- The sliding upper half of a telescopic pole that carries an A4 sign.
- Datum: top end of the outer tube, whose bore is 10.6 mm.
- Guide: a 9.7 mm bore from the datum to 15 mm above it.
- Top: pushed by hand 24.5 mm deep into a clip, whose grip measures 9.3 mm. At the bottom of the travel the clip's mouth rests on the guide.
- Foot: carries a slit plastic sleeve, 8.6 mm inside, 10.3 outside and 26.8 long, which springs on over the tube's end. Its top edge stops at the datum.
- Travel 180 mm; at full height 30 mm stays inside the outer tube.
- Loads: 0.5 N·m of bending, 100 N of pull against the upper stop, a clamp pad pressing on its side.
- Indoors, handled often; 50,000 a year.

The length is a sum: 30 mm of overlap, 180 of travel, 15 through the guide and 24.5 in the clip make 249.5 mm.

Drawn aluminium 6063-T6 is light and straight, and anodising keeps it clean to handle. At 9.4 mm across it has 0.3 mm of play in the guide and is 0.1 mm tight in the clip.

The sleeve needs a place that takes the pull. A neck turned to 8.6 mm, from 3 to 30 mm above the foot, leaves a collar below it. The collar's step has about 11 mm², so 100 N gives 9 MPa. The neck is 0.2 mm longer than the sleeve.

This neck sets the wall. With 1 mm of wall, 0.6 mm remains there, and even the full bending moment gives only 500 / 28 = 18 MPa.

Both ends have a 0.5 mm chamfer. It brings the foot down to 8.4 mm, so the sleeve starts on easily.

CAD program (CadQuery, mm):

```python
"""Inner tube, its foot at Z = 0 and its clip end up; at full height the outer tube's top end is at Z = 30."""

import cadquery as cq

INNER_D = 9.4
INNER_WALL = 1
INNER_CHAMFER = 0.5
NECK_D, NECK_FROM = 8.6, 3  # the inner tube's neck, in which the stop sleeve lies
OVERLAP = 30  # of the two tubes at full height
STROKE = 180
GUIDE_L = 15
CUP_DEPTH = 24.5
INNER_L = OVERLAP + STROKE + GUIDE_L + CUP_DEPTH


def tube(diameter, wall, length, end_chamfer):
    return (
        cq.Workplane("XY")
        .circle(diameter / 2)
        .extrude(length)
        .edges("%CIRCLE")
        .chamfer(end_chamfer)
        .faces(">Z")
        .workplane()
        .hole(diameter - 2 * wall)
    )


neck = (
    cq.Workplane("XY", origin=(0, 0, NECK_FROM))
    .circle(INNER_D)
    .circle(NECK_D / 2)
    .extrude(OVERLAP - NECK_FROM)
)

result = tube(INNER_D, INNER_WALL, INNER_L, INNER_CHAMFER).cut(neck)
```
